To climb walls, a pool robot must weigh almost nothing under water. Two equal floats near its rear top provide part of the lift: at least 2 N each, net of their own weight, and still so at 2.5 m after years in chlorinated water.

Each stands on a level plastic deck, round an 8.4 mm boss 16 mm high. The deck ends 10.7 mm behind the boss's axis and 21.7 mm outward of it; past these edges nothing bears the float. A blade 30 mm wide, 2.6 mm thick and 14 mm high crosses the boss from side to side and stops the float turning. A 4.2 mm screw with a 12 mm washer goes into the boss from above, and the washer comes to rest on it.

Room from the boss's axis: 17 mm ahead, 47 mm behind, 38 mm toward the robot's middle, 32 mm outward, and 105 mm up from the deck. We need 20,000 a year.

Lift without a shell that could leak means closed-cell foam, here moulded to shape at about 0.11 g/cm³.

The block is 62 x 56 mm at its foot and 92 mm high. It stands off centre, 14 mm ahead of the boss and 42 mm behind, because the room lies behind. More than half of its foot overhangs the deck. In water the lift, which acts some 15 mm behind the boss, presses the foot's front edge onto the deck; in air the float's small weight pulls the other way. The washer holds it against both. After draft, corners and hollows some 0.27 litres remain. That displaces 2.6 N of water and weighs 0.3 N, so it lifts 2.3 N.

The foot has a slot for the blade and a hole for the boss, both slightly larger than what they receive. From above, a 12.6 mm well leads washer and screw down to a floor 16.4 mm over the deck. The washer stops on the boss at 16 mm, so it squeezes the foam by 0.4 mm: enough to hold it, and never more, however hard the screw is driven. The sides lean 2° and the top edges are rounded, so the foam leaves its mould without tearing.

CAD program (CadQuery, mm):

```python
"""Float."""

import cadquery as cq

FLOAT = (62, 56, 92)
FLOAT_AHEAD = 14
BLADE = (30, 2.6, 16)
BIG = (3.2, 4.5, 8.4)

(w, d, h), (wide, thick, high) = FLOAT, BLADE

body = (
    cq.Workplane("XY", origin=(0, d / 2 - FLOAT_AHEAD, 0))
    .placeSketch(cq.Sketch().rect(w, d).vertices().fillet(8))
    .extrude(h, taper=2)
    .faces(">Z")
    .edges()
    .fillet(4)
)

slot = cq.Workplane("XY").rect(wide + 0.6, thick + 0.2).extrude(high - 1.5, taper=0.6)
hole = cq.Workplane("XY").circle((BIG[2] + 0.3) / 2).extrude(high + 1, taper=0.75)

# a well for the washer, which squeezes its floor
well = cq.Workplane("XY", origin=(0, 0, high + 0.4)).circle(12.6 / 2).extrude(h - high - 0.4, taper=-1)

result = body.cut(slot).cut(hole).cut(well)
```
